An artificial hand turns by hand in an aluminium wrist ring. This part is the bearing between them.

- The ring is 48 mm across. From its top face a 40 mm bore runs 11 mm down.
- The hand's hard-anodised aluminium journal is turned to 27.75 mm and grows 0.04 mm in anodising.
- The hand's underside stands 1.75 mm above the ring's top face and must never rub on the ring.
- A brake shoe and its spring cup, both 8 mm across, press radially on the journal. Their axis lies 5 mm below the ring's top face. The journal is pushed against the opposite side with up to 500 N.
- No grease; rain and sweat; up to 45 °C.
- 300 a year.

Aluminium must not touch aluminium, either under the hand or in the bore, and there is no grease. One flanged acetal sleeve covers both places. It is turned from tube, with sleeve and bore in one chucking so that they run true.

The flange is 47 mm across and 1.7 mm thick, which leaves 0.05 mm under the hand. The sleeve is 10.5 mm long and 0.05 mm over the ring's bore, so it presses in. Its own 28 mm bore then closes by about 0.05 mm. With the anodising, 0.16 mm of play is left, enough for warm weather.

At 500 N the pressure is 500 / (28 × 10.5) = 1.7 MPa, which is low for acetal. An 8.1 mm radial hole lets the shoe through, and the cup in it, held by the ring's side screw, keeps the washer from turning in the ring.

The part in FreeCAD (millimetres):

```python
"""Wrist washer. The thrust washer under the palm runs on down the ring's bore as the wrist's bearing."""

import math
import FreeCAD as App
import Part
from FreeCAD import Vector

RING_H = 19
SIDE_SCREW_Z = 14
WASHER_D, WASHER_T = 47, 1.7
SLEEVE_D, SLEEVE_L, JOURNAL_D = 40, 10.5, 28
SHOE_D = 8
PLAY = 0.1
PRESS_FIT = 0.05
EDGE = 0.3


def polar(r, angle):
    return Vector(r * math.cos(math.radians(angle)), r * math.sin(math.radians(angle)), 0)


def radial(angle, r, z):
    """A placement on the wrist whose z axis points outwards."""
    return App.Placement(polar(r, angle) + Vector(0, 0, z), App.Rotation(Vector(0, 0, 1), polar(1, angle)))


def turned(steps, bore=0, edge=EDGE):
    """The half section of a turned piece: steps of (diameter, from, to) along z, the two ends chamfered."""
    corners = [p for d, z0, z1 in steps for p in ((d / 2, z0), (d / 2, z1))]
    (r0, z0), (r1, z1) = corners[0], corners[-1]
    corners = [(bore / 2, z0), (r0 - edge, z0), (r0, z0 + edge), *corners[1:-1], (r1, z1 - edge), (r1 - edge, z1), (bore / 2, z1)]
    points = [Vector(r, 0, z) for r, z in corners]
    return Part.Face(Part.makePolygon(points + points[:1]))


WASHER_STEPS = [(SLEEVE_D + PRESS_FIT, -SLEEVE_L, 0), (WASHER_D, 0, WASHER_T)]
SHOE_HOLE = (0, SLEEVE_D / 2, SIDE_SCREW_Z - RING_H)

washer = turned(WASHER_STEPS, JOURNAL_D).revolve(Vector(0, 0, 0), Vector(0, 0, 1), 360)
hole = Part.makeCylinder((SHOE_D + PLAY) / 2, 14, Vector(0, 0, -7))
washer = washer.cut(hole.transformed(radial(*SHOE_HOLE).toMatrix()))

result = washer
Part.show(result)
```
